One of two side plates of a toy's spring motor; 10,000 a year. Datum: winding arbor's axis, midway between the plates. Places are (forward, up).
- Plates: inner faces 14 apart.
- Shafts: 2.5 mm at (0, 0); 2 at (-10.7, -6.9); 1.5 at (-13.9, 2.9) and (-12, 10.5). The 2 mm shaft presses on a plate with up to 8 N.
- Largest wheel: 22.2 across, on the arbor.
- Hip: top at -21.4, slotted at 2.3 and -15.3 forward.
- Torso floor: 0.25 thick, top at -19.2, slit at 7.2 and -20.2 forward.
- Leg stays: tabs 3.6 wide and 0.25 thick, at (5.4, -14) and (-18.4, -14).
- Shoulder wire: 1.5 mm, at (-2.9, 27); enters from the front and must not turn or drop.
- Guide stud: 2 mm, at (-10.7, -31), on a face 11.7 out from the middle.
- Room: 11.7 forward, 24.7 back.

The plate is the toy's skeleton as well as its bearing block, so I make it one stamping of 0.5 mm steel. Plain holes, 0.1 mm over the shafts, are enough: 8 N on a 2 mm shaft is 8 MPa. They are pierced at one station, which fixes the gear centres.

- Three straps, 4.4 mm wide, bend across to the other plate and hold it 14 mm away. Their ends step down to tabs that fold over it, so no pillars are needed. The front strap sits low, where the big wheel curves away, and clears it by 0.8 mm.
- Two tabs go through the hip. Two more fold under the torso's floor, which is pinched against toes of the plate.
- A horn rises to the shoulder wire, with a 1.6 mm fork open to the front.
- A 5 mm tail steps outward and hangs down to carry the guide stud.
- Two slots take the leg stays.

Zinc plating protects it.

The model, in build123d:

```python
"""Right motor plate. Three straps space the left plate; their tabs are folded over it."""

from math import cos, radians, sin
from build123d import *

TIN = 0.25  # shells, legs and feet: tinned DC01
TAB_PLAY = 0.4  # along each slot and notch that takes a tab
LEG_D = 24
LEG_TAB_W = 3.6
HIP_TOP = 49.6
STAY_Z = 57
TORSO_Z = 51.5
SHOULDER_Z = 98
ROD_HOLE = 1.6
ROD_SLANT = 3
ROD_ANGLE = 30
ROD_BEND_R = 8
ROD_SET = 2 * ROD_BEND_R * (1 - cos(radians(ROD_ANGLE))) + ROD_SLANT * sin(radians(ROD_ANGLE))
ARBOR_Y, ARBOR_Z = 6.5, 71
MODULE = 0.4
MAIN_TEETH = 54
CRANK_TEETH = 10
SECOND_TEETH = 44
ESCAPE_TEETH = 8
CRANK_WAY, ESCAPE_WAY, ANCHOR_WAY = 213, 108, 76  # the direction from each axis to the next
ANCHOR_APART = 7.8
PLATE_T, PLATE_IN, PLATE_R, BEARING_PLAY = 0.5, 7, 0.5, 0.1
PLATE_HALF = 15.2
PLATE_TOP = 87
PLATE_FOOT = 10.5
PLATE_CHAMFER = 8
HORN_Y, HORN_TOP = (0.8, 7), 101
STRAP_W, STRAP_TAB_W, STRAP_TAB_L, STRAP_Z, STRAP_Y = 4.4, 2.4, 1.8, 61.3, -3
HIP_TAB_Y, HIP_TAB_W, HIP_TAB_L = 8.8, 2.4, 3
FLOOR_TAB_Y, FLOOR_TAB_W, FLOOR_TAB_L, TOE_Y, TOE_H = 13.7, 2.2, 1.8, 16.5, 5  # the torso's floor is pinched between these tabs and toes
TAIL_W, TAIL_Z, TAIL_X, RELIEF = 5, 54, 11.2, 0.8
JOURNAL_D = 2.5
SHAFT_D = 2
FINE_SHAFT_D = 1.5
GUIDE_Z = 40
GUIDE_D = 2


def ray(radius, angle):
    return Vector(radius * cos(radians(angle)), radius * sin(radians(angle)))


def in_motor(y, z):
    """A place in the robot, as the motor plates see it."""
    return (y - ARBOR_Y, z - ARBOR_Z)


MESH_IN = BEARING_PLAY / 2  # the axes stand closer by what the tooth force pushes them apart in their bearings
CRANK_AT = ray(MODULE * (MAIN_TEETH + CRANK_TEETH) / 2 - MESH_IN, CRANK_WAY)
ESCAPE_AT = CRANK_AT + ray(MODULE * (SECOND_TEETH + ESCAPE_TEETH) / 2 - MESH_IN, ESCAPE_WAY)
ANCHOR_AT = ESCAPE_AT + ray(ANCHOR_APART, ANCHOR_WAY)
GUIDE_AT = Vector(CRANK_AT.X, GUIDE_Z - ARBOR_Z)


def outline(corners):
    """A face from corners (x, y) or (x, y, radius)."""
    with BuildSketch() as sketch:
        Polygon(*[c[:2] for c in corners], align=None)
        for x, y, radius in [c for c in corners if len(c) == 3 and c[2]]:
            fillet(sketch.vertices().sort_by_distance((x, y, 0))[0], radius)
    face = sketch.face()
    return face if face.normal_at().Z > 0 else -face


def band(path, thick, start=(0, 0), heading=0):
    """The edge view of sheet along its middle line. The path holds lengths, and bends (angle, inside radius)."""
    at, rails = Vector(*start), ([], [])
    for step in path:
        for rail, side in zip(rails, (90, -90)):
            first = at + ray(thick / 2, heading + side)
            if isinstance(step, tuple):
                centre = at + ray(step[1] + thick / 2, heading + (90 if step[0] > 0 else -90))
                rail.append(Edge.make_three_point_arc(*[centre + (first - centre).rotate(Axis.Z, step[0] * f) for f in (0, 0.5, 1)]))
            else:
                rail.append(Edge.make_line(first, first + ray(step, heading)))
        at = (rails[0][-1] @ 1 + rails[1][-1] @ 1) / 2
        heading += step[0] if isinstance(step, tuple) else 0
    ends = [Edge.make_line(rails[0][k] @ -k, rails[1][k] @ -k) for k in (0, -1)]
    face = Face(Wire([*rails[0], *rails[1], *ends]))
    return (face if face.normal_at().Z > 0 else -face), at


def straightened(path, thick=TIN):
    """A tab's path before its last bend is folded at assembly."""
    *before, lead, (angle, radius), tail = path
    return (*before, lead + radians(abs(angle)) * (radius + thick / 2) + tail)


def tab(root, along, toward, width, path, thick=TIN, tip=0.0, folded=True):
    """A strip that leaves its root along one direction; positive bends go toward the other. Its tip has round corners."""
    face, end = band(path if folded else straightened(path, thick), thick)
    with BuildPart() as strip:
        extrude(face, width / 2, both=True)
        if tip:
            fillet([strip.edges().sort_by_distance(end + Vector(0, 0, s * width / 2))[0] for s in (-1, 1)], tip)
    return strip.part.moved(Plane(root, along, Vector(along).cross(Vector(toward))).location)


STRAP_OUT = PLATE_R + PLATE_T / 2
STRAPS = [(in_motor(-PLATE_HALF, STRAP_Z), 180), (in_motor(PLATE_HALF, STRAP_Z), 0), (in_motor(STRAP_Y, PLATE_TOP), 90)]


def motor_plate(side, margin, arbor_d, folded):
    """What both plates share: bearings, tabs through the hip and the torso's floor, a horn for the shoulder rod, and a tail that carries the guide down into the leg."""
    mid, half, top, ledge = side * (PLATE_IN + PLATE_T / 2), PLATE_HALF + margin, PLATE_TOP + margin, TORSO_Z + TIN
    back, front = HORN_Y
    lower = [(PLATE_FOOT, HIP_TOP, 0.3), (PLATE_FOOT, ledge, 0.3), (TOE_Y, ledge, 0.3), (half, ledge + TOE_H, 1)]
    fork = [(front, SHOULDER_Z - ROD_HOLE / 2, 0.8), (ROD_SET - ROD_HOLE / 2, SHOULDER_Z - ROD_HOLE / 2, 0.7),
            (ROD_SET - ROD_HOLE / 2, SHOULDER_Z + ROD_HOLE / 2, 0.7), (front, SHOULDER_Z + ROD_HOLE / 2, 0.8)]
    corners = [*lower, (half, ARBOR_Z + PLATE_CHAMFER / 2, 3), (front, top, 3), *fork, (front, HORN_TOP, 1), (back, HORN_TOP, 2), (back, top, 0.5),
               (PLATE_CHAMFER - half, top, 3), (-half, top - PLATE_CHAMFER, 3), *[(-y, z, r) for y, z, r in lower[::-1]]]
    root = Vector(GUIDE_AT.X, TAIL_Z - ARBOR_Z, mid)
    with BuildPart() as plate:
        with BuildSketch(Plane.XY.offset(mid)):
            add(outline([(*in_motor(y, z), r) for y, z, r in corners]))
            with Locations((root.X, root.Y + PLATE_T)):
                RectangleRounded(TAIL_W + 2 * RELIEF, 8, 0.3, align=(Align.CENTER, Align.MAX), mode=Mode.SUBTRACT)
            for at, shaft in (((0, 0), arbor_d), (CRANK_AT, SHAFT_D), (ESCAPE_AT, FINE_SHAFT_D), (ANCHOR_AT, FINE_SHAFT_D)):
                with Locations(at):
                    Circle((shaft + BEARING_PLAY) / 2, mode=Mode.SUBTRACT)
            with Locations(in_motor(0, STAY_Z)), GridLocations(LEG_D - TIN, 0, 2, 1):  # for the leg's stays
                RectangleRounded(PLATE_T + 0.1, LEG_TAB_W + TAB_PLAY, 0.15, mode=Mode.SUBTRACT)
        extrude(amount=PLATE_T / 2, both=True)
        add(tab(root + Vector(0, PLATE_T), (0, -1, 0), (0, 0, side), TAIL_W,
                (PLATE_T, (90, PLATE_R), TAIL_X - PLATE_IN - 2 * STRAP_OUT, (-90, PLATE_R), TAIL_Z - 2 * STRAP_OUT - GUIDE_Z + TAIL_W / 2), PLATE_T, tip=2))
        with Locations(GUIDE_AT):
            Cylinder(GUIDE_D / 2 + 0.03, 4 * TAIL_X, mode=Mode.SUBTRACT)
        for s in (-1, 1):
            add(tab((*in_motor(s * HIP_TAB_Y, HIP_TOP), mid), (0, -1, 0), (0, 0, -side), HIP_TAB_W, (0.01, (90, TIN), HIP_TAB_L), PLATE_T, tip=1, folded=folded))
            add(tab((*in_motor(s * FLOOR_TAB_Y, ledge), mid), (0, -1, 0), (0, 0, -side), FLOOR_TAB_W, (0.01, (90, TIN), FLOOR_TAB_L), PLATE_T, tip=0.9, folded=folded))
    return plate.part


folded = True

with BuildPart() as plate:
    add(motor_plate(1, 0, JOURNAL_D, folded))
    for at, way in STRAPS:
        out = ray(1, way)
        add(tab(Vector(*at, PLATE_IN + PLATE_T / 2) - out * 0.1, out, (0, 0, -1), STRAP_W, (0.1, (90, PLATE_R), 2 * PLATE_IN - PLATE_R), PLATE_T, tip=0.3))
        add(tab(Vector(*at, -PLATE_IN) + out * STRAP_OUT, (0, 0, -1), -out, STRAP_TAB_W, (PLATE_T - TIN + 0.01, (90, TIN), STRAP_TAB_L), PLATE_T, tip=1, folded=folded))

result = plate.part
```
